An air opening in a 2 mm steel housing lets fingers reach a lift's moving rams and chain. We need a guard behind it that still lets air through. The opening is 76 mm long and 14 mm high with 5 mm corners.

From its centre, the housing's roof is 11 mm above, on the inside; to the left, right and below there are at least 20 mm of flat wall. The guard may stand up to 5 mm into the housing. It stays on for the robot's life and has to resist a push with a finger or a pen. There are two such openings on each robot, one on either side, so 240 guards a year.

A fingertip does not enter a 4 mm slot, so that width sets the pattern: nine upright slots, 4 mm wide and 14 mm long, at 8 mm pitch. About 470 mm² stay open, some 45% of the opening. The bars between the slots are also 4 mm wide and only 14 mm long, so in 2 mm steel they don't bend under a finger.

The plate is 96 by 21 mm. It laps the opening by 10 mm at each end, where it is welded to the wall, but by only 3.5 mm above and below. Above, more would not fit, since the upper edge already ends 0.5 mm under the roof. Below there is room, but the same lap is enough there and the plate can't be welded in upside down.

It is laser-cut from the housing's own steel, DC01, so it welds easily and is coated together with it. Being symmetrical, one piece serves both sides.

The part in build123d (millimetres):

```python
"""Side grille. X runs along the wall and Y up; the opening's centre is at x = 53, y = 369, not at the origin."""

from build123d import *

SHEET = 2
SIDE_VENT = (53, 369, 76, 14)
GRILLE_SLOT, GRILLE_PITCH, GRILLE_LAP = 4, 8, 10
CLINCH_HOLE = 5.4
SIDES = (1, -1)


def holes(d, spots=((0, 0),), plane=Plane.XY, depth=None):
    with Locations(*[plane.location * Pos(x, y) for x, y in spots]):
        Hole(d / 2, depth)


def window(x0, x1, y0, y1, r, mode=Mode.SUBTRACT):
    with Locations(((x0 + x1) / 2, (y0 + y1) / 2)):
        RectangleRounded(abs(x1 - x0), abs(y1 - y0), r, mode=mode)


vents = [SIDE_VENT]
nuts = ()

ends = [along + s * (length / 2 + GRILLE_LAP) for along, z, length, width in vents for s in SIDES] + [along + s * 7 for along, z in nuts for s in SIDES]
edges = [z + s * (width / 2 + 3.5) for along, z, length, width in vents for s in SIDES] + [z - 7 for along, z in nuts]
with BuildPart() as p:
    with BuildSketch():
        window(min(ends), max(ends), min(edges), max(edges), 3, Mode.ADD)
        for along, z, length, width in vents:
            with Locations((along, z)), GridLocations(GRILLE_PITCH, 0, length // GRILLE_PITCH, 1):
                SlotOverall(width, GRILLE_SLOT, rotation=90, mode=Mode.SUBTRACT)
    extrude(amount=SHEET)
    if nuts:
        holes(CLINCH_HOLE, nuts)

result = p.part
```
